A motor in a prosthetic thumb bends its last joint, and this part is the main half of the segment beyond that joint. It is closed on the middle plane by a side cap. From the joint's 3 mm pivot, with points as (toward palm, toward tip) in mm, the motor's nut bears with up to 410 N on a 2.5 x 10 mm pin at (6.2, 2), and a steel link holds back with up to 300 N on a 2 x 10 mm pin at (9, 8). Nut and link are both 2 mm thick and lie on the middle plane. The segment turns about 35 degrees in a fork 11.6 mm wide. The cap has holes for 1.7 mm screws at (-0.5, 11) and (0, 21), with a round 3.6 mm pocket at the first and a 3.6 x 4.2 mm slot at the second, both 1 mm deep. A soft pad is bonded to the palm side of the tip. We build 200 a year.

Two loaded pins sit close together near the pivot, so their seats decide the shape. I sinter the half in PA12 with its open face up, then ream the pivot and drill the pin seats.

- Nut and link share one slot, 2.4 mm wide, half of it in this piece. The nylon beside it holds each pin over 3.8 mm on either side.
- The 2.5 mm pin bears with 410 / (2 x 3.8 x 2.5) = 22 MPa and the 2 mm pin with 300 / (2 x 3.8 x 2) = 20 MPa. Sintered nylon bears about 21 MPa for long, so the 2.5 mm pin is just over and should not carry a full pinch for long. The 2 mm pin is just under.
- The seats narrow at their ends, so the closed halves trap both pins.
- This half of the lug is 5.6 mm wide, 0.2 mm clear of the fork.
- Two 3.3 mm collars fit the cap's pocket and slot. One locates, the other stops turning.
- The tip ends 32 mm from the pivot and is cut away for the pad.

The part in build123d (millimetres):

```python
"""Thumb tip."""

import cmath
import math
from bisect import bisect
from functools import cache
from itertools import accumulate
from build123d import *

LINK_GAP = 2.4
PIVOT_D = 3
PIN_D = 2
CRANK_PIN_D = 2.5
TIP_PIN = 10
SEAT_PLAY = 0.1
LUG_W = 11.2
CHEEK_EYE = 5.3
CAP_SEAT, CAP_PILOT, CAP_HOLE, CAP_RECESS = 2.5, 1.3, 2, 3.6
CAP_COLLAR, CAP_COLLAR_H, CAP_POCKET, CAP_POCKET_H, CAP_FLOAT = 3.3, 0.8, 3.6, 1, 0.6
TIP_LUG = 9 + 8j
TIP_CRANK = 6.2 + 2j
TIP_SEATS = [(TIP_LUG, PIN_D, TIP_PIN), (TIP_CRANK, CRANK_PIN_D, TIP_PIN)]
TIP_SCREWS = (-0.5 + 11j, 0 + 21j)
ALONG_X = Rot(0, 90, 0)


def yz(point):
    return point.real, point.imag


def at(point, angle=0, x=0):
    return Pos(x, *yz(point)) * Rot(-angle, 0, 0)


def block(x0, x1, y0, y1, z0, z1):
    return Solid.make_box(x1 - x0, y1 - y0, z1 - z0, Plane((x0, y0, z0)))


def rod(d, z0, z1):
    return Solid.make_cylinder(d / 2, z1 - z0, Plane((0, 0, z0)))


def cross_hole(point, d, x0=-20, x1=20):
    return at(point) * ALONG_X * rod(d, x0, x1)


def sideways(corners, x0=-20, x1=20):
    """A side outline of (y, z) or (y, z, corner radius), drawn through from x0 to x1."""
    with BuildPart() as prism:
        with BuildSketch(Plane.YZ.offset(x0)) as outline:
            Polygon(*[c[:2] for c in corners], align=None)
            for y, z, radius in (c for c in corners if len(c) == 3):
                fillet(outline.vertices().sort_by_distance((y, z))[0], radius)
        extrude(amount=x1 - x0, dir=(1, 0, 0))
    return prism.part


def pin_seat(point, d, length):
    """Shuts a link pin in between the halves of a segment; its ends show."""
    return cross_hole(point, d + SEAT_PLAY, -length / 2 - SEAT_PLAY, length / 2 + SEAT_PLAY).fuse(cross_hole(point, d - 0.4))


def oval(a, b, fullness, count=28):
    """Evenly spaced points round a section: fullness 2 is an ellipse, 6 nearly square."""
    power = lambda v: math.copysign(abs(v) ** (2 / fullness), v)
    fine = [complex(a * power(math.cos(t)), b * power(math.sin(t))) for t in (math.radians(235 + k / 2) for k in range(721))]
    run = [0, *accumulate(abs(q - p) for p, q in zip(fine, fine[1:]))]
    spots = [(bisect(run, s) - 1, s) for s in (run[-1] * k / count for k in range(count))]
    return [yz(fine[i] + (fine[i + 1] - fine[i]) * (s - run[i]) / (run[i + 1] - run[i])) for i, s in spots]


def closed_curve(points):
    """A smooth closed curve in four quarters."""
    points, n = [Vector(p) for p in points] * 2, len(points) // 4
    heading = lambda k: ((points[k + 1] - points[k - 1]) * 8 - points[k + 2] + points[k - 2]) / 12
    return Wire([Edge.make_spline(points[k:k + n + 1], [heading(k), heading(k + n)], parameters=list(range(n + 1)), scale=False) for k in range(0, 4 * n, n)])


def faired(rows, count):
    """Rows at even steps, on curves that pass through the given ones and never overshoot them."""
    steps = [math.hypot(b[0] - a[0], max(abs(v - u) for u, v in zip(a[1:5], b[1:5]))) for a, b in zip(rows, rows[1:])]
    rates = [[(v - u) / h for u, v in zip(a, b)] for a, b, h in zip(rows, rows[1:], steps)]
    slopes = [rates[0], *([2 * p * q / (p + q) if p * q > 0 else 0 for p, q in zip(a, b)] for a, b in zip(rates, rates[1:])), rates[-1]]
    run, out = [0, *accumulate(steps)], []
    for s in (run[-1] * i / (count - 1) for i in range(count)):
        k = min(bisect(run, s), len(steps)) - 1
        t, h = (s - run[k]) / steps[k], steps[k]
        out.append([(1 + 2 * t) * (1 - t) ** 2 * a + t * (1 - t) ** 2 * h * p + t * t * (3 - 2 * t) * b + t * t * (t - 1) * h * q
                    for a, b, p, q in zip(rows[k], rows[k + 1], slopes[k], slopes[k + 1])])
    return out


def section(z, x0, x1, y0, y1, fullness=2, arch=0, slant=0):
    points = [(u + (x0 + x1) / 2, v + (y0 + y1) / 2) for u, v in oval((x1 - x0) / 2, (y1 - y0) / 2, fullness)]
    return closed_curve([(x, y + arch * (x - 2) ** 2, z + slant * x) for x, y in points])


def skin(rows, wall=0, count=18):
    """A smooth body along z through rows (z, x0, x1, y0, y1, ...); with a wall, the room inside it."""
    rows, sections = faired(rows, count), []
    for k, row in enumerate(rows):
        a, b = rows[max(k - 1, 0)], rows[min(k + 1, count - 1)]
        sides = [row[i] + wall * min(math.hypot(1, (b[i] - a[i]) / (b[0] - a[0])), 2.2) * (1 if i % 2 else -1) for i in range(1, 5)]
        sections.append(section(row[0], *sides, *row[5:]))
    return Solid.make_loft(sections)


def digit_skin(rows, count=18):
    return skin([(z, -half, half, *rest) for z, half, *rest in rows], count=count)


THUMB_TIP = [(-2, 7.6, -5.4, 11.5, 3.2), (8, 9.4, -5.2, 13.6, 3.2), (14, 9.8, -4.4, 12.2, 3.4), (20, 9.6, -4.6, 10.6, 3.4), (26, 8.6, -4.8, 7, 3.4), (30.3, 6, -4, 3.4, 2.8), (32, 2.4, -2, 0.4, 2.2)]
THUMB_PAD_SEAM = [(16, 13.5), (7.4, 16, 1.5), (6.4, 20, 4), (0.6, 28, 5), (-3.6, 34), (16, 34)]


@cache
def thumb_tip():
    with BuildPart() as tip:
        add(digit_skin(THUMB_TIP))
        add([sideways([(-10, -8), (-10, 2), (4, 3), (18, 9.4), (18, -8)]), cross_hole(0, 2 * CHEEK_EYE + 1), sideways(THUMB_PAD_SEAM)], mode=Mode.SUBTRACT)
        add(sideways([(-4.5, -6.5, 4.4), (8, -1.4, 3), (12.4, 7.5), (0, 9), (-4.5, 5)], -LUG_W / 2, LUG_W / 2))
        add(sideways([(2.4, -8), (2.8, 4), (6, 11.2), (16, 11.2), (16, -8)], -LINK_GAP / 2, LINK_GAP / 2), mode=Mode.SUBTRACT)
        add([cross_hole(0, PIVOT_D), *(pin_seat(*seat) for seat in TIP_SEATS)], mode=Mode.SUBTRACT)
    return tip.part


whole = thumb_tip()
screws = TIP_SCREWS
cap = False

first, last = screws[0], screws[-1]
with BuildPart() as half:
    add(whole)
    add(block(0, 30, -40, 40, -20, 100), mode=Mode.INTERSECT if cap else Mode.SUBTRACT)
    if cap:
        add([cross_hole(screw, CAP_RECESS, CAP_SEAT) for screw in screws], mode=Mode.SUBTRACT)
        for slotted, width, depth in ((screws[1:], CAP_HOLE, CAP_SEAT), ([last], CAP_POCKET, CAP_POCKET_H)):
            add(cross_hole(first, width, 0, depth), mode=Mode.SUBTRACT)
            with BuildSketch(Plane.YZ):
                for screw in slotted:
                    with Locations(yz(screw)):
                        SlotCenterToCenter(CAP_FLOAT, width, rotation=math.degrees(cmath.phase(screw - first)))
            extrude(amount=depth, mode=Mode.SUBTRACT)
    else:
        add([cross_hole(screw, CAP_COLLAR, -1, CAP_COLLAR_H) for screw in (first, last)])
        add([cross_hole(screw, CAP_PILOT, -4.1, 2) for screw in screws], mode=Mode.SUBTRACT)

result = half.part
```
